- The fixed half of the end stop of a robot's elbow. The moving link lands on it at both ends of its travel.
- It spans two cheeks whose inner faces are 116 mm apart. Each has a reamed 12 mm hole through a 6 mm wall.
- One cheek is screwed on after the rod is in, and the rod mustn't hold it off its seat.
- A urethane sleeve, 15.5 mm bore, 24 mm outside and 100 mm long, has to grip it.
- At the drive's peak torque, 107 N m at a lever of 49.5 mm, the link presses with 2.2 kN, spread over the middle 70 mm.
- A run into the stop at speed loads it several times more, and it should spring back.
- Indoors. 500 a year.

A beam between two cheeks, loaded in its middle: each end carries 1.1 kN. With the reactions 61 mm from the middle, the moment there is 1.1 kN × (61 − 17.5) mm = 48 N m.

Bright bar of 15.875 mm fits the sleeve with 0.375 mm of grip and needs no turning along its length. Its section modulus is 393 mm³, so the stress is about 120 MPa. 42CrMo4, bought quenched and tempered to 900–1000 MPa, yields at about 650 MPa, which leaves a reserve of five times that for a crash at speed. Soft-annealed bar would yield at some 400 MPa; harder bar would have to be baked after plating, against hydrogen.

Only the ends are turned, to 11.965 mm, which the zinc brings to 11.98 mm journals for the reamed holes. The shoulders are 115.6 mm apart, so the rod floats by 0.4 mm and the second cheek reaches its seat. The overall length of 127 mm ends the rod 0.5 mm inside the walls.

Zinc plating, 5 to 8 µm thick, keeps it from rusting. It adds up to 0.016 mm to the journals' diameter, most of their 0.02 mm of play, so 11.98 mm is their size after plating.

The part in OpenSCAD (millimetres):

```openscad
// J3 stop rod.

$fn = 96;

LEAD_IN = 0.5;
PILOT_PLAY = 0.02;  // comes off the spigot
CHEEK_IN = 58;
CHEEK_WEB = 64;
STOP_ROD_D = 15.875;
STOP_ROD_PIN = 12;

module stop_rod_section() {
    end = CHEEK_WEB - 0.5;
    r = STOP_ROD_D / 2;
    pin = (STOP_ROD_PIN - PILOT_PLAY) / 2;
    half = [
        [0, end],
        [pin - LEAD_IN, end],
        [pin, end - LEAD_IN],
        [pin, CHEEK_IN - 0.2],
        [r, CHEEK_IN - 0.2]
    ];
    polygon(concat(half, [for (i = [len(half) - 1 : -1 : 0]) [half[i][0], -half[i][1]]]));
}

module stop_rod() {
    rotate_extrude() stop_rod_section();
}

stop_rod();
```
